- Holds the root of a breaker's overload bimetal, carries its 50 A, and lets a screw set the tripping point.
- Datum: underside of the case floor, at the flat face of the incoming conductor.
- Floor: 1.4 mm thick, with a slot 7.3 wide from 0.05 in front to 1.7 behind. The slot is open on the side away from the conductor, where the bracket goes in, until the case's lid closes it.
- Conductor end: 2 mm high, centred 1.7 below, reaching from 0.8 to 4.2 mm to one side of the middle.
- Bimetal: 7 mm wide, underside 3.0 up. Its root lies 3.2 to 9.2 behind; its tip is 32.4 in front and lifts a trip lever.
- An M2.5 setting screw pushes up from below, 7.2 behind. It must lower the bimetal's tip.
- A case boss, 1.25 behind and below the floor, can take rearward force.
- A sensing ring leaves 4.1 mm free below the datum.
- Make 200,000 a year.

An L of copper strip, 1.2 x 7 mm, passes through the floor and turns rearward under the bimetal. It is cut and bent in a progressive die. 50 A over 8.4 mm² is 6 A/mm².

- **Tail:** it ends 9.2 mm behind the datum, so it backs the whole root of the bimetal. It lies 0.4 mm above the floor and is held only at the leg. The screw bends its free end up, and the bimetal's tip, on the other side of the leg, goes down.
- **Wings:** below the floor the leg is 9 mm wide. On the conductor's side, the wing hooks under the slot's edge with 0.06 mm of play and takes the screw's push. It also backs the conductor's end, which reaches 4.2 mm off centre where the plain strip has only 3.5.
- **Leg:** the screw also tries to swing the leg's foot rearward. The boss stops that after 0.05 mm. The foot ends 3.95 mm down, just above the ring.
- **Bend:** inside radius 1.2 mm, one thickness.

The part in CadQuery (millimetres):

```python
"""Bracket. The wing on the conductor's side hooks under the case floor.

The setting screw bends the tail up, which draws the bimetal off the trip lever.
x runs rearward, y up, and z across from the middle of the strip; the brief's datum lies at x = -21.7, y = 29."""

import cadquery as cq

NOSE_LOW = 29
STRIP_T, STRIP_W, WING_R = 1.2, 7, 0.6  # half-hard copper strip
WING = 9
PLATE_X = -25.9
BRACKET_TOP = 32
ROOT = (-18.5, -12.5)
PAD_T = 3
SENSOR_X = PLATE_X + STRIP_T + PAD_T / 2
BRACKET_X, BRACKET_WINGS = SENSOR_X + PAD_T / 2, (25.05, NOSE_LOW - 0.06)


def strip(low, top, end, thickness, width):
    """Strip that rises from low to top and is bent towards end, with its thickness as inside radius."""
    inner = (BRACKET_X + thickness, top - thickness)
    return (
        cq.Workplane("XY")
        .polyline([
            (BRACKET_X, low),
            (inner[0], low),
            inner,
            (end, inner[1]),
            (end, top),
            (BRACKET_X, top),
        ])
        .close()
        .extrude(width / 2, both=True)
        .edges("<X and >Y")
        .fillet(2 * thickness)
        .edges(cq.selectors.NearestToPointSelector((*inner, 0)))
        .fillet(thickness)
    )


def wings(low, high, width=WING, x=PLATE_X):
    """The wide part of a strip, which bears on a wall of the case."""
    return (
        cq.Workplane("YZ", origin=(x, (low + high) / 2, 0))
        .rect(high - low, width)
        .extrude(STRIP_T)
        .edges("|X")
        .fillet(WING_R)
    )


bracket = strip(BRACKET_WINGS[0], BRACKET_TOP, ROOT[1], STRIP_T, STRIP_W).union(
    wings(*BRACKET_WINGS, x=BRACKET_X)
)

result = bracket
```
